A scrubber's seat plate tips forward to open the battery bay. Its hinge needs a footing on the plastic water tank. Datum: hinge line and tank rim; the line lies 30 mm above the rim.

- Tank: four M8 inserts in the rim at ±115 and ±165 mm, 4 mm behind the line; shrinkage scatters by 1%. The rim ends 34 mm behind the line; the battery's top lies 21 mm lower.
- Seat pivots: shoulder screws with M8 threads pointing outward, shoulders seated at ±191 mm.
- Gas spring, 300 N: a 10 mm stud, welded into the left side, 60 mm behind the line, 19 mm above the rim. Its other end sits on the seat plate, 236 mm behind the line and level with it when the seat is shut.
- At 87° the seat plate's two noses need a stop 16 mm ahead of the line and 26 mm below it.
- Bay walls at ±214 mm.
- The driver puts up to 790 N on the hinge, with the seat slid forward. 400 a year.

I make one U-shaped piece rather than two separate ears: the base joins all four inserts, and both pivots stay in line whatever the tank does. It is 4 mm S235, laser-cut, folded and, once the gas spring's stud is welded in, powder-coated.

The base lies on the rim. Its four holes are slots 13 mm long and 9 mm wide, since 1% over 330 mm is 3.3 mm of scatter. It starts 20 mm ahead of the hinge line, so the noses of the opened seat plate land on its upper face, 26 mm below the line. That saves a separate stop.

The sides stand 43 mm high at the pivots, with their inner faces at 191 mm and 8.2 mm holes for the threads; nuts go outside. They run back to 72 mm behind the line, lower there, to take the gas spring's stud in a 10.2 mm hole on the left. This end overhangs the battery, but stays above it. The driver puts 395 N on each pivot. The opened seat puts on more: the gas spring turns it with 17 N m (300 N at 57 mm from the line) and its own weight with some 9 N m. The noses hold that at only 16 mm from the line, so they press with 1.6 kN, and the pivots pull up with about 1.7 kN together. Even if the left one took it all, 8 mm off the middle of its side, some 50 mm of 4 mm steel would bend at about 100 MPa, under half the yield of S235.

The model, in CadQuery:

```python
"""Hinge bracket.

x runs to the driver's left, y to the rear and z up, from the floor under the machine's steering axis.
The hinge line lies at y = 228, z = 796, and the tank's rim at z = 766.
"""

import cadquery as cq

CLEARANCE = {3: 3.4, 4: 4.5, 5: 5.5, 6: 6.6, 8: 9, 10: 11, 12: 13.5}  # ISO 273 holes
BAY_RIM = 766
HINGE_SCREWS, HINGE_SCREW_Y = (-165, -115, 115, 165), 232
HINGE_SLOT = (13, CLEARANCE[8])  # in the hinge bracket, for the scatter of the tank's shrinkage
SEAT_T = 4
SEAT_HINGE = (228, 796)
HINGE_HALF = 195
STAY_ENDS = ((288, 785), (464, 796))
STUD_D = 10


def block(half, bottom, top, front, rear, radius):
    """A block across the machine, with its two lower edges along y rounded."""
    return (
        cq.Workplane("XY", origin=(0, front, bottom))
        .box(2 * half, rear - front, top - bottom, centered=(True, False, False))
        .edges("|Y and <Z")
        .fillet(radius)
    )


(y, z), (stay_y, stay_z) = SEAT_HINGE, STAY_ENDS[0]
rear = stay_y + 12

# The bent sheet: a floor and two upright sides, with bends of one thickness inside
channel = block(HINGE_HALF, BAY_RIM, z + 13, y - 20, rear, 2 * SEAT_T).cut(
    block(HINGE_HALF - SEAT_T, BAY_RIM + SEAT_T, z + 13, y - 20, rear, SEAT_T)
)

# The outline of the sides
profile = (
    cq.Workplane("YZ")
    .polyline([
        (y - 20, BAY_RIM),
        (rear, BAY_RIM),
        (rear, stay_z + 10),
        (y + 8, z + 13),
        (y - 11, z + 13),
        (y - 20, z - 16),
    ])
    .close()
    .extrude(300, both=True)
    .edges("|X").edges(">Y").edges(">Z").fillet(9)
    .edges("|X").edges(">Z").fillet(10)
)

stay_hole = cq.Workplane("YZ").moveTo(stay_y, stay_z).circle((STUD_D + 0.2) / 2).extrude(HINGE_HALF)
hinge_holes = cq.Workplane("YZ").moveTo(y, z).circle(8.2 / 2).extrude(HINGE_HALF, both=True)
slots = (
    cq.Workplane("XY", origin=(0, 0, BAY_RIM))
    .pushPoints([(x, HINGE_SCREW_Y) for x in HINGE_SCREWS])
    .slot2D(*HINGE_SLOT)
    .extrude(SEAT_T)
)

bracket = channel.intersect(profile).cut(stay_hole).cut(hinge_holes).cut(slots)

result = bracket
```
